Under each corner of a machine a vertical M36 rod pulls up with 100 kN. Its nut is 55 mm across flats and 31 mm high, and the rod ends 7 mm below the nut, with a 2 mm chamfer. Above is a sole plate with a 40 mm hole, and we want a loose piece between nut and sole to spread the force.

With the rod's axis as datum and y pointing out of the machine, the sole reaches y = 138. A levelling pad lies below, from x = 15 outward; its top is 55 mm under the sole, and its upper edges have a 6 mm chamfer. A lock nut's nearest corner is at x = 74, just under the sole. The fitter works from the front or rear, slides the piece in along y, and has to hold it up while the rod comes down. Eight a year.

The space under the nut sets the thickness. The nut overlaps the levelling pad, so plate and nut together must stay within 55 mm: 55 − 31 = 24 mm at most. The rod's end is tighter. Its side, at x = 18, is over the pad's chamfer, which there lies 58 mm under the sole. The rod's own chamfer starts 7 − 2 = 5 mm below the nut, so the plate may be 58 − 31 − 5 = 22 mm at most. I take 20 mm, which leaves 4 mm under the nut and 2 mm under the rod's edge.

The hole is 37 mm, closer to the rod than the sole's 40 mm, and gives the nut more to bear on. The nut's face is chamfered to a circle of about 51 mm, so that is π/4 × (51² − 37²) = 970 mm², or 103 MPa, which S235 bears.

The plate is 100 mm wide, so its edge at x = 50 clears the lock nut by 24 mm. It is 200 mm long and runs from y = −45 to y = 155. The last 17 mm stick out from under the sole, where the fitter can hold it. Corners have a 10 mm radius. It is cut from plate, drilled and painted.

The part in CadQuery (millimetres):

```python
"""Tie plate."""

import cadquery as cq

TIE_D = 36
TIE_PLATE = (100, 200, 20)
TIE_PLATE_SHIFT = 55

plate = (
    cq.Workplane("XY", origin=(0, TIE_PLATE_SHIFT, 0))
    .box(*TIE_PLATE, centered=(True, True, False))
    .edges("|Z")
    .fillet(10)
    .faces(">Z")
    .workplane(origin=(0, 0, 0))
    .hole(TIE_D + 1)
)

result = plate
```
